Design a rounded cover for the back of a robot's open hand, to suit left and right. It hides the wrist servo and a moving bracket. Four a year.

Datum is the hand's middle plane and the wrist axis, which runs square to that plane. The hand's back surface is about 22 mm out at the wells, and falls to 8 mm at the palm's end. It has four wells, 8.4 mm across, 15 mm to each side of the centre line, 22 and 35 mm from the axis toward the fingers. Their floors lie 19.75 mm out, are 2 mm thick and have 2.4 mm holes. The servo's M2 threads lie directly behind, 6.5 mm deep.

A bracket leg 22 mm wide comes from the arm to the axis. It swings 30° each way, and its screw heads reach 25 mm out.

The palm, 66 mm wide, ends 66 mm from the axis. Visitors will touch it and knock it.

The form is curved both ways and only four are needed a year, so I sinter it in PA12 with an even 2 mm wall, then fill and paint it.

The shell is 80 mm long and up to 70 mm wide, and stands 32 mm out over the wrist. Its inside is 30 mm out there, 5 mm above the bracket's screw heads. It is symmetrical, so it fits either hand.

Toward the fingers the edges of the flanks come down to 10.5 mm from the middle plane and hide the joint with the hand from the sides. Left open at that end, the shell has its inside 19 mm out and the palm's back only 9 mm, so a mouth 10 mm high and over 50 mm wide shows the joint and can catch a visitor's finger. A 2 mm end wall therefore closes this mouth down to 11 mm from the middle plane, which leaves 1 to 2 mm over the middle of the palm and under 4 mm at the flanks. At the arm end the edge rises past 25 mm, so that the leg and its screw heads swing under it.

Four 7 mm bosses stand in the hand's wells with 0.7 mm of room all round, and the screws place the cover. Each boss has a 2 mm floor under a 4.4 mm well for an M2 × 8 screw. The screw passes both floors and goes 4 mm into the servo, so it holds cover, hand and servo together.

CAD program (FreeCAD, mm):

```python
"""Hand back."""

import math
import FreeCAD as App
import Part
from FreeCAD import Vector

clear = {2: 2.4, 2.5: 2.9, 3: 3.4, 4: 4.5, 5: 5.5, 6: 6.6}  # ISO 273 clearance holes
mx28 = {"face": 35.5 / 2, "tab_x": 15, "tab_rows": (22, 35)}
small_wall = 2
back_rows = [(-64, 21, -30, 30, 0, 3, 3), (-40, 28, -35, 35, 0, 3, 3), (-12, 32, -34, 34, 0, 3.4, 3.4), (16, 32, -25, 25, 0, 3.6, 3.6)]


def tabs(servo):
    """The places of a servo case's tapped holes."""
    return [(x, y) for x in (-servo["tab_x"], servo["tab_x"]) for y in servo["tab_rows"]]


def drill(piece, plane, points, d, depth):
    """Holes into the piece, down from the plane at x = plane."""
    return piece.cut([Part.makeCylinder(d / 2, depth, Vector(plane, y, z), Vector(-1, 0, 0)) for y, z in points])


def blend(rows, h):
    """The row at height h, on a smooth curve through the rows."""
    def slope(i):
        a, b, c = rows[max(i - 1, 0)], rows[i], rows[min(i + 1, len(rows) - 1)]
        p, q = b[0] - a[0], c[0] - b[0]
        return [((v - u) * q / p + (w - v) * p / q if p and q else w - u) / (p + q) for u, v, w in zip(a, b, c)]

    k = min(max(sum(r[0] <= h for r in rows) - 1, 0), len(rows) - 2)
    span = rows[k + 1][0] - rows[k][0]
    t = (h - rows[k][0]) / span
    return [(1 + 2 * t) * (1 - t) ** 2 * a + t * (1 - t) ** 2 * span * p + t * t * (3 - 2 * t) * b + t * t * (t - 1) * span * q
            for a, b, p, q in zip(rows[k], rows[k + 1], slope(k), slope(k + 1))]


def on_rows(rows):
    """A surface through rows: its point at a height and a turn from the rear."""
    def point(turn, h):
        z, half, front, back, widest, full_front, full_back = blend(rows, h)
        c, s = -math.sin(turn), math.cos(turn)
        n, depth = (full_front, widest - front) if s < 0 else (full_back, back - widest)
        r = (abs(c) ** n + abs(s) ** n) ** (-1 / n)
        return Vector(half * c * r, widest + depth * s * r, z)
    return point


def normal(surface, turn, h):
    return (surface(turn + 1e-3, h) - surface(turn - 1e-3, h)).cross(surface(turn, h + 1e-4) - surface(turn, h - 1e-4)).normalize()


def under(surface, turn, h, depth):
    return surface(turn, h) - normal(surface, turn, h) * depth if depth else surface(turn, h)


def turns(count=32):
    return [2 * math.pi * k / count for k in range(count)]


def spline(points, start, end):
    """A cubic spline through points at even parameters, with the given end derivatives."""
    n = len(points) - 1
    poles = [points[0], points[0] + start * (1 / 3), *points[1:-1], points[-1] - end * (1 / 3), points[-1]]
    # solve for the inner poles by repeated substitution
    for _ in range(40):
        poles[2] = (points[1] * 12 - poles[1] * 3 - poles[3] * 2) * (1 / 7)
        for k in range(2, n - 1):
            poles[k + 1] = (points[k] * 6 - poles[k] - poles[k + 2]) * 0.25
        poles[n] = (points[n - 1] * 12 - poles[n + 1] * 3 - poles[n - 1] * 2) * (1 / 7)
    curve = Part.BSplineCurve()
    curve.buildFromPolesMultsKnots(poles, [4] + [1] * (n - 1) + [4], [float(k) for k in range(n + 1)], False, 3)
    return curve.toShape()


def ring(points):
    """A smooth closed outline, in a left and a right half."""
    n = len(points) // 2
    way = lambda k: ((points[k + 1] - points[k - 1]) * 8 - (points[k + 2] - points[k - 2])) * (1 / 12)
    return Part.Wire([spline(half, way(a), way(b))
                      for half, a, b in ((points[:n + 1], 0, n), (points[n:] + points[:1], n, 0))])


def lofted(surface, heights, depth=0, count=32):
    """The solid inside a surface, or depth under it, with flat ends."""
    def at_end(turn, h):
        a, b, c = (surface(t, h) for t in (0, 2, 4))
        off = lambda v: (under(surface, turn, v, depth) - a).dot((b - a).cross(c - a))
        for _ in range(6):
            h -= off(h) * 1e-4 / (off(h + 1e-4) - off(h))
        return under(surface, turn, h, depth)

    rings = [ring([at_end(t, h) if depth and h in (heights[0], heights[-1]) else under(surface, t, h, depth) for t in turns(count)])
             for h in heights]
    return Part.makeLoft(rings, True, False, False, 8)


def shelled(surface, heights, wall, depth=0, count=32):
    """A wall of even thickness under a surface, open at both ends."""
    return lofted(surface, heights, depth, count).cut(lofted(surface, heights, depth + wall, count))


def steps(low, high, count=10, crowd=1):
    """Heights of a loft's sections, crowded toward the top if crowd is over 1."""
    return [high - (high - low) * (1 - k / (count - 1)) ** crowd for k in range(count)]


def body(rows, depth=0, count=10, crowd=1):
    return lofted(on_rows(rows), steps(rows[0][0], rows[-1][0], count, crowd), depth)


def shell(rows, wall, depth=0, count=10, crowd=1):
    return shelled(on_rows(rows), steps(rows[0][0], rows[-1][0], count, crowd), wall, depth)


hand_plane = mx28["face"]
hand_screws = [(x, -y) for x, y in tabs(mx28)]

p = shell(back_rows, small_wall, count=6)
outline = [(10, -70), (40, -70), (40, 20), (27, 20), (14, -20), (10, -70)]
profile = Part.Face(Part.makePolygon([Vector(x, -60, z) for x, z in outline]))
p = p.common(profile.extrude(Vector(0, 120, 0)))

inside = body(back_rows, small_wall / 2, 6)
# an end wall toward the fingers, down to just over the palm
end_wall = Part.makeBox(40, 80, 10, Vector(11, -40, back_rows[0][0] + small_wall - 10)).common(inside)
posts = [Part.makeCylinder(3.5, 20, Vector(hand_plane + 2, y, z), Vector(1, 0, 0)).common(inside) for y, z in hand_screws]
p = p.fuse([end_wall] + posts).removeSplitter()

p = drill(p, hand_plane + 24, hand_screws, 4.4, 20)
p = drill(p, hand_plane + 4, hand_screws, clear[2], 2)

result = p.removeSplitter()
Part.show(result)
```
